Behind the front panel of a laboratory furnace, the tags of the power switch carry 230 V, and the service door opens right beside them. A part is needed that encloses the tags, so that only a tool can bare them, and that holds the connector through which the mains arrives.

Datum: the switch's axis on the panel's back.

- The switch's nut is 24 mm across flats and 8 mm thick. The tags end 24 mm behind the panel, and their wires need room to turn.
- The panel is 7 mm thick and has M3 threads 22 mm above and below the axis.
- The mains connector has an M16×1.5 thread, 6 mm long. It points straight back, with its axis 4 mm from the switch's, on the side toward the push buttons: on the other side a post stands in its plug's way.
- Free width: 18 mm from the axis toward the buttons, 21 mm the other way.
- Yearly need: 40.

Everything inside is live, so the cover itself must insulate, and it must also hold a thread that gets tugged by a cable. Phenolic laminate does both. It is milled from plate, hollow side first.

The hollow is a plain 29 mm bore. The nut measures 27.7 mm over its corners, which leaves 0.65 mm all round, and the 33 mm outside width leaves walls of 2 mm at the sides. It fits the 18 mm toward the buttons with 1.5 mm to spare.

The bore is 30 mm deep, 6 mm past the tags, where the wires turn. The floor behind it is another 6 mm, so the connector's thread has four full turns.

The cover is 55 mm long, because the two screws pass outside the bore. Their heads lie 12 mm deep in the 36 mm height, so M3×30 screws reach 6 mm into the panel.

The model, in CadQuery:

```python
"""Switch cover. Screwed over the power switch's live tags, so that only a tool bares them. The mains plugs into its floor; z points to the back."""

import cadquery as cq

CLEAR = {2: 2.4, 2.5: 2.9, 3: 3.4, 4: 4.5, 5: 5.5, 6: 6.6}  # ISO 273 medium
SWITCH_COVER, SWITCH_COVER_SUNK, SWITCH_COVER_SCREWS = (33, 55, 36), 12, [(0, -22), (0, 22)]  # behind the power switch
SWITCH_COVER_FLOOR = 6
CONNECTOR_X = -4
CONNECTOR_THREAD = 16

wide, long, high = SWITCH_COVER
result = (
    cq.Workplane("XY")
    .rect(wide, long)
    .extrude(high)
    .edges("|Z")
    .fillet(14)
    .faces("<Z")
    .workplane(origin=(0, 0, 0))
    .hole(wide - 4, high - SWITCH_COVER_FLOOR)
    .faces(">Z")
    .workplane(origin=(CONNECTOR_X, 0, high))
    .hole(CONNECTOR_THREAD, SWITCH_COVER_FLOOR)  # M16x1.5
    .faces(">Z")
    .workplane(origin=(0, 0, high))
    .pushPoints(SWITCH_COVER_SCREWS)
    .cboreHole(CLEAR[3], 6.5, SWITCH_COVER_SUNK)
)
```
